Upper case of a mains-powered table-top air pump, set by a seated user. Coordinates in mm: x from the middle, y to the rear, z up from the table.

- Base meets it at z = 18: sides R170, 290 wide at y = -5; front arc through (0,-90) and (±96,-87); 27° corner cuts; rear y = 80. The base's lip stands 2.5 high, 1.85 inside the outline.
- Base wells end at (±114,-42,60) and (±113,46,90); 3 mm thread-forming screws project 9.6.
- Handle: 3 mm pins along x at y = 8, z = 126; forks 5.3 wide at x = ±46; 90 N upward.
- Panel: two M7 potentiometers 104 apart, 2.5 key pins 7.8 off-axis; central rocker, cut-out 19.8 x 13, panel 2–3 thick.
- Rear, z = 62: inlet 24.2 x 14.2 at x = 75; 12 mm fuse holder at x = 99, 11.1 across its flat, which faces down.
- Cable clamps: (18,-12,104), (66,8,104), (84,28,101), (26,-62,60), (-80,-46,78).
- Front air fitting: 6 mm neck, x = 0, z = 18.
- Pump top: z = 85.5 at (-32,38); 25 W of heat.
- 8,000 yearly.

Mains parts are fixed in this piece, so it is flame-retardant ABS, moulded with slides for the panel hood and rear openings. Walls are 3 mm. The panel is 2.5 mm, in the middle of the rocker's clamping range.

The panel leans back 30° to face a seated user, in a hood that blends into the roof. Its floor lies 2 mm deep. Cavity and core meet in the rocker's cut-out, which keeps those walls square for the snaps. The 7.5 mm potentiometer holes and the 3.2 mm pin holes are drilled in a jig.

Each handle lug is 4 mm thick with a 4.5 mm radius. Half the lift gives 45 / ((9 - 3.2) x 4) = 1.9 MPa beside the hole. The lugs run 10 mm below the pins, so that their feet end within the sloping roof and leave no undercut.

Bosses, 6.4 mm at the tip, hang from the roof to the wells and clamps. Twelve slots high in the rear wall let warm air out. That wall leans 4°, which gives it draft.

The part in FreeCAD (millimetres):

```python
"""Shell."""

import math
import FreeCAD as App
import Part
from FreeCAD import Vector

WALL = 3
SEAM = 18
FRONT, REAR, REAR_LEAN = -90, 80, 4  # depth and rear
PROFILE = ((-91, 6), (FRONT, SEAM), (-87, 33), (-79, 50), (-56, 76), (-30, 101), (-2, 117), (28, 122), (62, 119))  # y, z of the front and roof
CROWN_AT, CROWN_BACK, CROWN_DROP = 150, 7.3, 11
SIDE_R = 170
SIDES = ((SEAM - 8, 145.2, -5), (50, 143.5, -5), (80, 136, 0), (105, 124, 15), (126, 111, 30))  # z, half width, y of the widest place
FACET_FROM, FACET_TURN, FACET_LEAN = (96, -87), 27, 9
EAVE, EAVE_LEAN = (52, 121), 42
CREASE_R = 4
LIP_H = 2.5
PANEL_TILT, PANEL_AT = 30, (0, -62, 82)
BEZEL_W, BEZEL_H, BEZEL_R, BEZEL_RIM = 186, 84, 14, 8
RECESS = 2
RECESS_DRAFT = 30
PANEL_T = 2.5
POD_DEPTH = 50
POD_RISE = 26
POD_BLEND = 3
CHIN = 12
PILOT_D = 2.5
BOSS_D = 6.4
WELLS = ((114, -42, 60), (-114, -42, 60), (113, 46, 90), (-113, 46, 90))  # x, y, top
VENT_L = 18
VENT_W = 3
VENT_PITCH = 8
GRILLE_AT, GRILLE_COUNT = (-42, 56), 12  # warm air leaves high at the rear, away from the mains parts
HANDLE_AT = (0, 8, 126)
HANDLE_W = 103
HANDLE_BAR = 11
LUG_X = (HANDLE_W - HANDLE_BAR) / 2
LUG_T = 4
LUG_R = 4.5
LUG_DEPTH = 10  # from the pin down to a lug's foot, which lies wholly within the sloping roof
LUG_HOLE = 3.2
KNOB_X = 52
POT_HOLE = 7.5
POT_KEY = 7.8
POT_KEY_HOLE = 2.8
ROCKER_CUT = (19.8, 13)
INLET_CUT, INLET_AT, FUSE_HOLE, FUSE_FLAT, FUSE_AT = (24.2, 14.2), (75, 44), 12.2, 11.3, (99, 44)  # IEC 60320 C8 and 5 x 20 holder, their tags 20 or more from the pump
OUTLET_NECK = 6
ROOF_CLAMPS = {"rocker": (18, -12, 104, 135), "roof": (66, 8, 104, 90), "fuse": (84, 28, 101, 0), "minutes": (26, -62, 60, 90), "seconds": (-80, -46, 78, 0)}  # x, y, z of the boss, and where the loop lies
PANEL = App.Placement(Vector(*PANEL_AT), App.Rotation(Vector(1, 0, 0), 90 - PANEL_TILT))
DIAL_FACE = PANEL * App.Placement(Vector(0, 0, -RECESS), App.Rotation())
REAR_FACE = App.Placement(Vector(0, REAR, SEAM), App.Rotation(Vector(1, 0, 0), REAR_LEAN + 90) * App.Rotation(Vector(0, 1, 0), 180))
SEAM_FACE = App.Placement(Vector(0, 0, SEAM), App.Rotation(Vector(1, 0, 0), 180))


def sin(degrees):
    return math.sin(math.radians(degrees))


def cos(degrees):
    return math.cos(math.radians(degrees))


def tan(degrees):
    return math.tan(math.radians(degrees))


def placed(shape, frame, x=0, y=0, z=0):
    """A shape moved to a place within a frame."""
    return shape.transformed((frame * App.Placement(Vector(x, y, z), App.Rotation())).toMatrix())


def trimmed(shape, frame, inset=0):
    """A shape without what lies in front of a frame's face, moved in by inset."""
    return shape.cut(placed(Part.makeBox(800, 800, 400, Vector(-400, -400, 0)), frame, z=-inset))


def joined(*arcs):
    """A closed outline of arcs (centre, radius, from, to), with straight lines across the gaps."""
    arcs = [Part.makeCircle(r, centre, Vector(0, 0, 1), start, end) for centre, r, start, end in arcs]
    edges = []
    for arc, following in zip(arcs, arcs[1:] + arcs[:1]):
        edges.append(arc)
        start, end = arc.valueAt(arc.LastParameter), following.valueAt(following.FirstParameter)
        if (end - start).Length > 1e-6:
            edges.append(Part.makeLine(start, end))
    return Part.Wire(edges)


def rounded(w, h, r):
    """A rectangle with round corners, about the origin."""
    x, y = w / 2 - r, h / 2 - r
    return joined((Vector(x, y, 0), r, 0, 90), (Vector(-x, y, 0), r, 90, 180), (Vector(-x, -y, 0), r, 180, 270), (Vector(x, -y, 0), r, -90, 0))


def post(d, z0, z1, draft=0.5):
    """A round post, d across at z0, that grows toward z1 by its draft."""
    return Part.makeCone(d / 2, d / 2 + abs(z1 - z0) * tan(draft), z1 - z0, Vector(0, 0, z0))


def barrel(half, widest, inset):
    """The two bulging sides of the case, seen from above."""
    r = SIDE_R - inset
    low, high = [math.degrees(math.asin((y - widest) / r)) for y in (-100, 100)]
    return joined((Vector(half - SIDE_R, widest, 0), r, low, high), (Vector(SIDE_R - half, widest, 0), r, 180 - high, 180 - low))


def facet(side):
    """The frame of a front corner's facet, facing outward."""
    normal = Vector(side * sin(FACET_TURN) * cos(FACET_LEAN), -cos(FACET_TURN) * cos(FACET_LEAN), sin(FACET_LEAN))
    return App.Placement(Vector(side * FACET_FROM[0], FACET_FROM[1], SEAM), App.Rotation(Vector(0, 0, 1), normal))


def hull(inset):
    """The upper case without its pod, so far inside the skin."""
    curve = Part.BSplineCurve()
    curve.interpolate([Vector(y, z, 0) for y, z in PROFILE])
    line = curve.toShape()
    points = []
    for k in range(15):
        t = curve.parameterAtDistance(curve.length() * k / 14, curve.FirstParameter)
        points.append(line.valueAt(t) + line.tangentAt(t).cross(Vector(0, 0, inset)))

    sections = []
    for k, (z, half, widest) in enumerate(SIDES):
        below, above = SIDES[max(k - 1, 0)], SIDES[min(k + 1, len(SIDES) - 1)]
        slope = (above[1] - below[1]) / (above[0] - below[0])
        sections.append(barrel(half, widest, inset * math.hypot(1, slope)).translated(Vector(0, 0, z)))
    sides = Part.makeLoft(sections, True, False, False, 8)

    sections = []
    for side in (-1, 0, 1):
        x = side * CROWN_AT
        row = [Vector(x, p.x + CROWN_BACK * abs(side), p.y + CROWN_DROP * (SEAM - p.y) / (PROFILE[-2][1] - SEAM) * abs(side)) for p in points]
        crown = Part.BSplineCurve()
        crown.interpolate(row)
        back = Part.makePolygon([row[-1], Vector(x, REAR + 10, row[-1].z), Vector(x, REAR + 10, -10), Vector(x, row[0].y, -10), row[0]])
        sections.append(Part.Wire([crown.toShape()] + back.Edges))
    body = Part.makeLoft(sections, True, False, False, 8).common(sides)

    eave = App.Placement(Vector(0, *EAVE), App.Rotation(Vector(0, 0, 1), Vector(0, cos(EAVE_LEAN), sin(EAVE_LEAN))))
    for frame in (facet(-1), facet(1), REAR_FACE, eave):
        body = trimmed(body, frame, inset)
    if not inset:
        body = body.makeFillet(CREASE_R, [e for e in body.Edges if e.BoundBox.ZMax > SEAM])
    return body


def crossing(point, along, centre, radius, end):
    """Where a line enters (end -1) or leaves (end 1) a circle."""
    gap = point - centre
    reach = gap.dot(along)
    return point + along * (end * math.sqrt(reach ** 2 - gap.dot(gap) + radius ** 2) - reach)


def heading(centre, point):
    return math.degrees(math.atan2(point.y - centre.y, point.x - centre.x))


def plan(inset):
    """The outline of the case at its seam."""
    sag = FACET_FROM[1] - FRONT
    radius = (FACET_FROM[0] ** 2 + sag ** 2) / (2 * sag)
    blend = max(CREASE_R + 2 - inset, 1)
    core = inset + blend  # the centres of the round corners lie this far inside
    front = Vector(0, FRONT + radius, 0)
    side = Vector(SIDES[0][1] - 0.2 - SIDE_R, SIDES[0][2], 0)
    along = Vector(cos(FACET_TURN), sin(FACET_TURN), 0)
    start = Vector(FACET_FROM[0] - core * sin(FACET_TURN), FACET_FROM[1] + core * cos(FACET_TURN), 0)
    a = crossing(start, along, front, radius - core, -1)
    b = crossing(start, along, side, SIDE_R - core, 1)
    c = crossing(Vector(0, REAR - core, 0), Vector(1, 0, 0), side, SIDE_R - core, 1)
    at_a, at_b, at_c = heading(front, a), heading(side, b), heading(side, c)
    right = [
        (a, blend, at_a, FACET_TURN - 90),
        (b, blend, FACET_TURN - 90, at_b),
        (side, SIDE_R - inset, at_b, at_c),
        (c, blend, at_c, 90),
    ]
    left = [(Vector(-p.x, p.y, 0), r, 180 - t1, 180 - t0) for p, r, t0, t1 in reversed(right)]
    return joined((front, radius - inset, -180 - at_a, at_a), *right, *left)


def band(inset, z0, z1, tuck):
    """The seam's outline from z0 to z1, drawn in by tuck at z1."""
    return Part.makeLoft([plan(amount).translated(Vector(0, 0, z)) for z, amount in ((z0, inset), (z1, inset + tuck))], True, True)


def pod(inset, face):
    """The hood that carries the panel; its front lies face behind the bezel."""
    sections = []
    for depth in (face, POD_DEPTH):
        share, foot = depth / POD_DEPTH, 20 * bool(inset)
        top, bottom = BEZEL_H / 2 + POD_RISE * share - inset / cos(PANEL_TILT), -BEZEL_H / 2 - 2 * share - foot
        outline = rounded(BEZEL_W + 4 * share - 2 * inset, top - bottom, BEZEL_R - inset)
        sections.append(placed(outline, PANEL, 0, (top + bottom) / 2, -depth))
    body = Part.makeLoft(sections, True, True)
    if inset:
        return body.common(band(CHIN, SEAM, 150, 3))
    normal = PANEL.Rotation.multVec(Vector(0, 0, 1))
    front = max(body.Faces, key=lambda f: f.CenterOfMass.dot(normal))
    return body.makeFillet(2.5, front.Edges)


def is_new(edge, old):
    """Whether an edge is no piece of the old edges."""
    span = edge.LastParameter - edge.FirstParameter
    spots = [Part.Vertex(edge.valueAt(edge.FirstParameter + share * span)) for share in (0.3, 0.6)]
    return min(spot.distToShape(old)[0] for spot in spots) > 1e-3


def shell_skin():
    """The shell as one solid, with its panel recess and the handle's lugs."""
    case, hood = hull(0), pod(0, 0)
    body = case.fuse(hood).removeSplitter()
    old = Part.Compound(case.Edges + hood.Edges)
    body = body.makeFillet(POD_BLEND, [e for e in body.Edges if is_new(e, old)])
    body = trimmed(body, SEAM_FACE)

    sections = []
    for z in (0, RECESS + 1):
        grow = z * tan(RECESS_DRAFT)
        outline = rounded(BEZEL_W - 2 * BEZEL_RIM + 2 * grow, BEZEL_H - 2 * BEZEL_RIM + 2 * grow, BEZEL_R - BEZEL_RIM + 2 + grow)
        sections.append(placed(outline, DIAL_FACE, z=z))
    body = body.cut(Part.makeLoft(sections, True, True))

    x, y, z = -HANDLE_W, HANDLE_AT[1], HANDLE_AT[2]
    left = Vector(x, y - LUG_R * cos(8), z + LUG_R * sin(8))
    right = Vector(x, y + LUG_R * cos(8), z + LUG_R * sin(8))
    arc = Part.Arc(right, Vector(x, y, z + LUG_R), left).toShape()
    foot = Part.makePolygon([left, Vector(x, y - 6, z - LUG_DEPTH), Vector(x, y + 6, z - LUG_DEPTH), right])
    profile = Part.Face(Part.Wire([arc] + foot.Edges)).extrude(Vector(2 * HANDLE_W, 0, 0))
    for side in (-1, 1):
        sections = []
        for rise, grow in ((LUG_R + 1, 0), (-LUG_DEPTH, 0.15)):
            w = LUG_T / 2 + grow
            corners = [Vector(side * LUG_X + dx, y + dy, z + rise) for dx, dy in ((-w, -15), (w, -15), (w, 15), (-w, 15))]
            sections.append(Part.makePolygon(corners + corners[:1]))
        body = body.fuse(Part.makeLoft(sections, True).common(profile))
    return body.removeSplitter()


def shell_room():
    """The room under the shell, less its screw bosses."""
    room = hull(WALL).fuse(pod(WALL, RECESS + PANEL_T))
    room = room.fuse(band(WALL / 2, SEAM - 1, SEAM + LIP_H + 0.3, 0.4)).removeSplitter()
    room = trimmed(room, SEAM_FACE)
    boss = post(BOSS_D, 0, 40).cut(post(PILOT_D, 0, 13, -0.5))
    for x, y, z, *_ in (*WELLS, *ROOF_CLAMPS.values()):
        room = room.cut(boss.translated(Vector(x, y, z)))
    return room


def rocker_hole():
    w, h = ROCKER_CUT
    return placed(Part.makeBox(w, h, PANEL_T, Vector(-w / 2, -h / 2, -PANEL_T)), DIAL_FACE)


def rear_hole(outline, x, y):
    """A hole through the rear wall that widens outward; outline draws it, grown by so much."""
    ends = ((-WALL, 0), (0, WALL * tan(REAR_LEAN + 1)))
    return Part.makeLoft([placed(outline(grow), REAR_FACE, x, y, z) for z, grow in ends], True, True)


def rear_holes():
    def inlet(grow):
        w, h = INLET_CUT[0] / 2 + grow, INLET_CUT[1] / 2 + grow
        return Part.makePolygon([Vector(-w, -h, 0), Vector(w, -h, 0), Vector(w, h, 0), Vector(-w, h, 0), Vector(-w, -h, 0)])

    def fuse(grow):
        return flatted(FUSE_HOLE + 2 * grow, FUSE_FLAT + 2 * grow)

    def vent(grow):
        y, r = (VENT_L - VENT_W) / 2, VENT_W / 2 + grow
        return joined((Vector(0, y, 0), r, 0, 180), (Vector(0, -y, 0), r, 180, 360))

    holes = [rear_hole(inlet, -INLET_AT[0], INLET_AT[1]), rear_hole(fuse, -FUSE_AT[0], FUSE_AT[1])]
    for k in range(GRILLE_COUNT):
        holes.append(rear_hole(vent, -GRILLE_AT[0] + (k - (GRILLE_COUNT - 1) / 2) * VENT_PITCH, GRILLE_AT[1]))
    return holes


def outlet_notch():
    return Part.makeCylinder(OUTLET_NECK / 2 + 0.1, 12, Vector(0, FRONT - 3, SEAM), Vector(0, 1, 0))


def flatted(d, flat):
    start = math.degrees(math.asin((d / 2 - flat) / (d / 2)))
    return joined((Vector(0, 0, 0), d / 2, start, 180 - start))


POT_HOLES = [(side * KNOB_X + key, d) for side in (-1, 1) for key, d in ((0, POT_HOLE), (POT_KEY, POT_KEY_HOLE))]  # for the bush and the key of each

shell = shell_skin().cut([shell_room(), rocker_hole(), *rear_holes(), outlet_notch()])
for x, d in POT_HOLES:
    shell = shell.cut(placed(Part.makeCylinder(d / 2, PANEL_T, Vector(x, 0, -PANEL_T)), DIAL_FACE))
shell = shell.cut(Part.makeCylinder(LUG_HOLE / 2, HANDLE_W, Vector(-HANDLE_W / 2, HANDLE_AT[1], HANDLE_AT[2]), Vector(1, 0, 0)))

result = shell
Part.show(result)
```
